In a gait trainer, each hip support slides sideways on two level rods. Two upright plates carry it, tied together only near their middle. A spindle nut pushes one plate near its top, and the other must follow without leaning. This part holds the plates apart at the top.

From the upper rod's axis:
- The rod is 20 mm across and must slide freely.
- The plates' facing sides are 67 mm apart. Each holds a flush bronze bush, 23 mm across, round the rod.
- The nut's flange, 42 mm across, sits between the plates, centred 40 mm below the datum.
- The plates reach 21 mm above the datum and 21 mm to front and rear.
- Thrust is up to 300 N. The plates' screws have clearance, so the plates can be pressed together before tightening.
- Needed: 120 a year, for indoor use.

This is a distance piece, so what counts is its length and the squareness of its ends. I turn it from 6061 bar to 67 mm rather than sawing it from tube, because a crooked end would tilt the plates and bind their bushes on the rod.

The bore is 20.5 mm, so the rod passes with 0.5 mm of play and the bushes do the guiding. The outside is as large as the nut allows. The flange's edge comes within 40 − 21 = 19 mm of the rod's axis, and a 36 mm tube reaches 18, which leaves 1 mm. That size gives a ring of contact about 6 mm wide on each plate outside its bush. 300 N on it is under 1 MPa, so the diameter serves to keep the plates parallel, not to carry the load. The outer edges are chamfered by 0.5 mm.

CAD program (CadQuery, mm):

```python
"""Slider tube."""

import cadquery as cq

ROD_D = 20
SLIDER_X, SLIDER_T = (-182, -100), 15

SLIDER_TUBE_L = SLIDER_X[1] - SLIDER_X[0] - SLIDER_T

# Both ends are chamfered.
sleeve = (
    cq.Workplane("XY")
    .circle(36 / 2)
    .extrude(SLIDER_TUBE_L)
    .faces("<Z or >Z")
    .edges()
    .chamfer(0.5)
    .faces(">Z")
    .workplane()
    .hole(ROD_D + 0.5)
)

result = sleeve
```
